Index and little finger of our printed hand need an end piece, 200 a year. Datum: the joint's pin axis, x towards the fingertip, z up.

The link before it ends in a tongue 6.4 mm wide, 5.5 mm in radius above and 7 mm deep below. Its hood has an end face at x = -5.2, from z = 6.1 to a crown at 9, to stop on when straight. From there the piece bends down 90 degrees. The link's band tab reaches x = 7.7, and a 1/4 inch elastic from it should pull the finger straight.

The pin is 5.6 mm with flats 4.4 mm apart, top and bottom, and 14 mm long. From its head an arm 2.2 mm thick reaches forward to a sprung leg at x = 8.6 to 9.7, z = -1.2 to 2.2, whose barb catches 11.5 mm from the head's face.

A 0.6 mm cord arrives under the pin and must be tied, and retied later. A gel grip for a 14 mm finger is stretched over the end. Bending backwards: 25 N at x = 32.

The piece is a fork behind and a fingertip in front, 14 mm wide to suit the grip and ending 42.5 mm from the pin. The fork is 7 mm wide, which leaves 0.3 mm a side, with cheeks of 3.5 mm.

At straight, both cheeks butt on the link's hood about 7 mm above the pin. 25 × 32 / 7 = 114 N on some 11 mm² is 10 MPa.

The cord is tied to a cross bar, 2.6 mm thick, in a pocket open below, where a new knot can be made once the grip is off. The pin's leg crosses the same pocket, so a pick can free it there. The elastic hooks on a post sunk in a pocket on top, flush with the finger's back but for its front end, which stands some 0.6 mm proud where the back falls away.

It prints in PLA, lying lengthwise with the post up. The pocket's ceiling and the bar's underside are pitched at 48 degrees, so support is needed only under the belly and none grows in the cord's way.

CAD program (build123d, mm):

```python
"""Short tip."""

from math import asin, copysign, cos, degrees, radians, sin, tan
from build123d import *

FINGER_BEND = 90  # at each finger joint
RUN = 0.4  # play on the height of the pin's leg
PUSH = 0.2  # play a side where prints are pushed together
SNUG = 0.2  # play on the whole width of a pin in the cheek that keys it
THROUGH = 60  # reach of a cut that goes right through
PIN_D = 5.6
PIN_FLATS = 4.4
SEAT_BORE = PIN_D + SNUG
KEY = PIN_FLATS + SNUG
LEAD_IN = 0.4
CATCH = 0.8
END_ROOM = 7.4
END_L = 1.8
LEG_X = 8.6
LEG_T = 1.1
LEG_H = 3.4
LEG_HEAD_T = 2.2
LEG_GRIP, LEG_BARB_L = 11.4, 1.4  # from the head's face to the face that the barb catches; the barb's length
FINGER_W = 14
FORK = 7
LINK_L, TONGUE_R = 30, 5.5
KEEL, LOBE_R = 7, 4.5  # the link's underside, and the round with which each tongue runs into it
TONGUE_PLAY = 0.4
HOOD_X = (4.8, 24.8)
CAP_W, NECK_W, HOOK_LIP = 4.4, 3.2, 0.6
BAND_ROOM = 1.7
TIP_TOP, TIP_BOTTOM, TIP_EDGE = 8, -6.2, 1.5
CHEEK_R, TIP_ROOT = 7.4, 8
POST, POCKET_END, POCKET_FLOOR = (9.5, 20), 22.4, 5.2
TIE_BAR, TIE_BAR_D, TIE_POCKET = (13.2, -1), 2.6, (17, 3.4, 2.3)  # end, width and eaves of the knot's pocket
GABLE = 48  # pitch of ceilings that print without support
TIP_ROWS = [(0, 14, TIP_BOTTOM, TIP_TOP, TIP_EDGE), (5, 14, TIP_BOTTOM, TIP_TOP, 2), (11, 13.8, -7.2, 7.6, 3), (17, 13.4, -9.6, 5.6, 4.2), (23, 12.6, -12, 2, 5), (28, 11.6, -12.8, -1.6, 4.8), (32, 9.6, -12.4, -4.4, 3.6), (34.5, 6, -11, -6.6, 2)]


def polar(r, angle):
    return r * cos(radians(angle)), r * sin(radians(angle))


def side(y=0):
    """The plane across the hand at y; its sketches are in x and z."""
    return Plane.XZ.offset(-y)


def slot(x0, x1, width, y=0):
    """A sketch with round ends from x0 to x1."""
    with BuildSketch() as sketch:
        with Locations(((x0 + x1) / 2, y)):
            SlotOverall(x1 - x0, width)
    return sketch.sketch


def tongue_end(play=0):
    """The side view of a tongue's end about its pin, or of a face this far outside it: round above, and drawn down to a lobe that gives the cord its arm."""
    drop = KEEL - LOBE_R
    lean = degrees(asin((TONGUE_R - LOBE_R) / drop))
    (x0, z0), (x1, z1) = polar(TONGUE_R + play, -lean), polar(LOBE_R + play, -lean)
    with BuildSketch() as sketch:
        with BuildLine():
            ThreePointArc((x0, z0), (0, TONGUE_R + play), (-x0, z0))
            Line((-x0, z0), (-x1, z1 - drop))
            ThreePointArc((-x1, z1 - drop), (0, -KEEL - play), (x1, z1 - drop))
            Line((x1, z1 - drop), (x0, z0))
        make_face()
    return sketch.sketch


def tongue_room(way):
    """The side view of the room round a link's tongue. Its flat meets the link's underside at full bend. way: 1 ahead of the pin, -1 behind it."""
    face, along, top = Vector(polar(KEEL, FINGER_BEND - 90)), Vector(polar(1, FINGER_BEND - 180)), TONGUE_R + TONGUE_PLAY
    corners = [Vector(0, 0), face, face + along * 12, Vector(-20, -14), Vector(-20, top), Vector(0, top)]
    with BuildSketch() as sketch:
        add(tongue_end(TONGUE_PLAY), rotation=way * FINGER_BEND)
        Polygon(*[(way * c.X, c.Y) for c in corners][::-way], align=None)
    return sketch.sketch


def pin_bore(x, z, y0, y1, d, high=THROUGH):
    """A bore across the hand from y0 to y1, with a lead-in at y0. high gives it flats that key the pin."""
    way = copysign(1, y1 - y0)
    with BuildPart() as bore:
        with BuildSketch(Plane.XY.offset(z)):
            Polygon((x, y0), (x + d / 2 + LEAD_IN, y0), (x + d / 2, y0 + way * LEAD_IN), (x + d / 2, y1), (x, y1), align=None)
        revolve(axis=Axis((x, 0, z), (0, 1, 0)))
        with Locations((x, 0, z)):
            Box(THROUGH, 2 * THROUGH, high, mode=Mode.INTERSECT)
    return bore.part


def gable(width, eaves, floor):
    """The section of a room whose pitched ceiling prints without support."""
    with BuildSketch() as sketch:
        Polygon((-width / 2, floor), (width / 2, floor), (width / 2, eaves), (0, eaves + width / 2 * tan(radians(GABLE))), (-width / 2, eaves), align=None)
    return sketch.sketch


MIDDLE_PIN_PLACE = Pos(0, FINGER_W / 2, 0) * Rot(180, 0, 0)  # from the far cheek, with the leg ahead of the fork and above the cord


def finger_end(rows, root=0):
    with BuildPart() as part:
        for x, width, z0, z1, r in rows:
            with BuildSketch(Plane.YZ.offset(root + x)):
                with Locations((0, (z0 + z1) / 2)):
                    RectangleRounded(width, z1 - z0, r)
        loft()
    return part.part


def middle_pin_seat():
    """The room for a middle pin, lying as the pin does. The leg crosses the knot's pocket, where a pick pushes it free."""
    play = SNUG / 2
    ledge, front, end = LEG_X - play, LEG_X + LEG_T + CATCH + PUSH, LEG_GRIP + play + LEG_BARB_L + PUSH
    with BuildPart() as seat:
        add(pin_bore(0, 0, 0, FINGER_W, SEAT_BORE, high=KEY))
        Box(front, 2 * LEG_HEAD_T, KEY, align=(Align.MIN, Align.CENTER, Align.CENTER))
        with BuildSketch(Plane.XY.offset(-KEY / 2)):
            Polygon((ledge - CATCH, LEG_HEAD_T), (front, LEG_HEAD_T), (front, end), (ledge - CATCH - PUSH, end), (ledge - CATCH - PUSH, LEG_GRIP), (ledge, LEG_GRIP), (ledge, LEG_HEAD_T + 2 * CATCH), align=None)
        extrude(amount=LEG_H + RUN)
    return seat.part


longer = 0

shoulder = HOOD_X[1] - LINK_L  # meets the hood when the finger is straight
with BuildPart() as part:
    with BuildSketch(Plane.YZ.offset(-CHEEK_R - 1)):
        with Locations((0, (TIP_TOP + TIP_BOTTOM) / 2)):
            RectangleRounded(FINGER_W, TIP_TOP - TIP_BOTTOM, TIP_EDGE)
    extrude(amount=CHEEK_R + 1 + TIP_ROOT + longer)
    with BuildSketch(side()):
        Polygon((-10, -10), (0, -10), (0, 0), (shoulder, 0), (shoulder, 10), (-10, 10), align=None)
        Circle(CHEEK_R, mode=Mode.SUBTRACT)
    extrude(amount=FINGER_W, both=True, mode=Mode.SUBTRACT)
    add(finger_end(TIP_ROWS, TIP_ROOT + longer))
    # fork, band pocket and post
    with BuildSketch(side()):
        add(tongue_room(1))
        Rectangle(TONGUE_R + TONGUE_PLAY, TIP_TOP, align=Align.MIN)
    extrude(amount=FORK / 2, both=True, mode=Mode.SUBTRACT)
    with BuildSketch(Plane.XY.offset(POCKET_FLOOR)):
        add(slot(-POCKET_END, POCKET_END, FORK))
    extrude(amount=10, mode=Mode.SUBTRACT)
    with BuildSketch(Plane.XY.offset(POCKET_FLOOR - 1)):
        add(slot(POST[0] + HOOK_LIP, POST[1] - HOOK_LIP, NECK_W))
    extrude(amount=BAND_ROOM + 1)
    with BuildSketch(Plane.XY.offset(POCKET_FLOOR + BAND_ROOM)):
        add(slot(*POST, CAP_W))
    extrude(amount=TIP_TOP - POCKET_FLOOR - BAND_ROOM)
    # pocket for the cord's knot. Its ceiling and the underside of its tie bar are pitched, so that no support grows in it
    with BuildSketch(Plane.YZ):
        add(gable(*TIE_POCKET[1:], -20))
    extrude(amount=TIE_POCKET[0], mode=Mode.SUBTRACT)
    for way in (-1, 1):
        for y in (0, TIE_POCKET[1] / 2 + PUSH):
            with BuildSketch(side(way * y)):
                drop = y * tan(radians(GABLE)) / 2
                with Locations((TIE_BAR[0], TIE_BAR[1] - drop)):
                    Ellipse(TIE_BAR_D / 2 + drop, TIE_BAR_D / 2, rotation=90)
        loft()
    # pin: its seat from the far cheek, and the counterbore in the near one
    add(MIDDLE_PIN_PLACE * middle_pin_seat(), mode=Mode.SUBTRACT)
    with BuildSketch(side(-FINGER_W / 2)):
        Circle(END_ROOM / 2)
    extrude(amount=-END_L, mode=Mode.SUBTRACT)

result = part.part
```
